The pivots of a drone's tilting camera end in a visible round face on each side. One has a screw in it; this part hides that screw and makes both sides look alike.
- Seat: a flat round face, 15 mm across.
- Recess in its middle: 6.4 mm across and 1.4 mm deep.
- Glued once at assembly; it carries no load but must survive knocks and fingers.
- It should stand out visibly, by no more than 2 mm.
- Painted to match the body; 200,000 a year.

With no load to carry, the cap is shaped by its seat and its looks. It is a disc 12 mm across, which leaves a 1.5 mm border of the seat in view. It stands 1.5 mm proud. The side leans in by 8° and the top edge has a 0.5 mm radius, so knocks glance off and paint covers the edge.

A ring underneath centres it. At 6.3 mm it slips into the 6.4 mm recess, and at 1.3 mm deep it stops just short of the floor, so the disc always sits flat on its seat. It is a ring and not a solid plug, because a thick middle would sink and mark the visible face. The hollow also gives spare glue a place to go. A thick ring can leave a faint circle there too: its wall should be no more than about 60% of the 1.5 mm disc above it, and a 4 mm bore would leave 1.15 mm, or 77%. The bore is therefore 4.7 mm, which leaves a 0.8 mm wall, or 53%.

It is moulded in ABS, parted at the rim, with no slide. Both walls of the ring lie along the mould's opening and need about 0.5° of draft to come free. They have 0.7°, which thins the ring to 0.77 mm at its free end.

CAD program (CadQuery, mm):

```python
"""Cheek cap."""

import math
import cadquery as cq

BOSS_DRAFT = 0.7
CAP_D, CAP_PROUD, CAP_PLUG, CAP_DEEP = 12, 1.5, 6.4, 1.4


def ring(inner, outer, z0, z1, draft=0.0):
    """A ring whose wall thins from z0 to z1 by the draft on both sides."""
    thin = abs(z1 - z0) * math.tan(math.radians(draft))
    return (
        cq.Workplane("XZ")
        .polyline([(inner, z0), (outer, z0), (outer - thin, z1), (inner + thin, z1)])
        .close()
        .revolve(360, (0, 0), (0, 1))
    )


def make_cheek_cap():
    tip = CAP_D / 2 - CAP_PROUD * math.tan(math.radians(8))
    cap = (
        cq.Workplane("XZ")
        .polyline([(0, 0), (CAP_D / 2, 0), (tip, CAP_PROUD), (0, CAP_PROUD)])
        .close()
        .revolve(360, (0, 0), (0, 1))
        .edges(">Z")
        .fillet(0.5)
    )
    return cap.union(ring(CAP_PLUG / 2 - 0.85, CAP_PLUG / 2 - 0.05, 0, 0.1 - CAP_DEEP, BOSS_DRAFT))  # thin enough not to mark the face


result = make_cheek_cap()
```
